On the first pole of a fused switch, 200 A must pass from the fuse's load clip to a cable lug that stands higher than its neighbours, at no more than 3.5 A/mm². Take the clip's middle, on the moulded base, as datum, with "out" pointing away from the fuse. The clip's two M5 screws are 16 mm either side, between ribs 46.4 mm apart; base screws of 4.2 mm are 16 mm either side and 19 mm in. A 4 mm pin that rejects wrong fuses stands 2.85 mm out, and a fork, 17 mm wide and 12.4 mm deep, is centred 19.7 mm out. The lug, 25 mm wide, sits above a pedestal 40 mm high whose foot begins 38.8 mm out; its M8 bolt is 55 mm out and 13 mm left, facing the fuse, its 3 mm locating pin 16 mm right. Indoors, 1,500 a year.

One bent strip joins clip and lug without a further joint to heat up. I laser-cut it from 3 mm ETP copper, bend it on the brake and silver it; 1,500 a year wouldn't repay a die.

It is 46 mm wide, which just fits between the ribs. The fork passes through a window 17.6 mm wide, and that is the tightest section: (46 - 17.6) x 3 = 85 mm², or 2.3 A/mm².

From the clip the strip runs flat, rises 40 mm close to the pedestal, with 0.3 mm to spare at its foot, and turns out over the top to 67.5 mm, flush with the lug's outer edge. Both bends have an inside radius of 3 mm, one thickness, and the window ends about 6 mm before the first.

The 4 mm hole grips the rejecting pin. An 8.4 mm hole takes the lug's bolt, and a 3.3 mm hole takes the pin that stops the lug turning as its cable is tightened.

The model, in FreeCAD:

```python
"""Strap A."""

import FreeCAD as App
import Part
from FreeCAD import Vector

COPPER = 3
PLAY = 0.3
M5_HOLE = 5.5
LUG_HOLE = 8.4
TAPPING_HOLE = 4.4
SIDES = (-1, 1)
FUSE = 244.5
CLIP_GAP = 177.8
FUSE_NOTCH_AT = FUSE / 2 - 17.5
REJECTION_PIN = (4, 50)
FUSE_Y = -24
JAW_WIDTH = 26
JAW_SCREW = 16
STRAP_HALF = 23
LOAD_CLIP = FUSE_Y - (CLIP_GAP + JAW_WIDTH) / 2
FORK, FORK_AT, STRAP_TAB = (17, 12.4), 19.7, 19  # from the clip: the fork outward, the screws inward
STRAP_SCREWS = [(s * JAW_SCREW, STRAP_TAB) for s in SIDES]
LUG_WIDTH = 25
LUG_PIN = 3
LUG_PIN_X = 29
LUG_OFFSETS = [(-13, -55, 40), (-13, -67, 0), (-19, -40, 0)]  # for each pole: the lug's bolt from the clip (x, y), and the lug's rise

pole = 0

(x, y, rise), m = LUG_OFFSETS[pole], COPPER / 2
near, far, riser = y - LUG_WIDTH / 2, STRAP_TAB + 6, y + 18
top = rise + COPPER


def discs(diameter, *centres):
    return [Part.makeCylinder(diameter / 2, top + 2, Vector(cx, cy, -1)) for cx, cy in centres]


# Bent sheet; the inside radius is one thickness
outline = [
    (far, 0), (riser - m, 0), (riser - m, rise), (near, rise),
    (near, top), (riser + m, top), (riser + m, COPPER), (far, COPPER),
]
profile = Part.makePolygon([Vector(-STRAP_HALF, py, pz) for py, pz in outline + outline[:1]])
strap = Part.Face(profile).extrude(Vector(2 * STRAP_HALF, 0, 0))
for radius, corners in (
    (COPPER, [(riser - m, rise), (riser + m, COPPER)]),
    (2 * COPPER, [(riser - m, 0), (riser + m, top)]),
):
    bends = [
        e for e in strap.Edges
        if any(e.CenterOfMass.distanceToPoint(Vector(0, py, pz)) < 0.01 for py, pz in corners)
    ]
    strap = strap.makeFillet(radius, bends)

width, depth = FORK[0] + 0.6, FORK[1] + 0.6
fork = Part.makeBox(width, depth, top + 2, Vector(-width / 2, -FORK_AT - depth / 2, -1))
fork = fork.makeFillet(2, [e for e in fork.Edges if e.BoundBox.ZLength > 1])

cuts = [
    *discs(M5_HOLE, *[(s * JAW_SCREW, 0) for s in SIDES]),
    *discs(TAPPING_HOLE, *STRAP_SCREWS),
    *discs(REJECTION_PIN[0], (0, FUSE_Y - FUSE_NOTCH_AT - LOAD_CLIP)),
    *discs(LUG_HOLE, (x, y)),
    *discs(LUG_PIN + PLAY, (x + LUG_PIN_X, y)),
    fork,
]

result = strap.cut(cuts).removeSplitter()
Part.show(result)
```
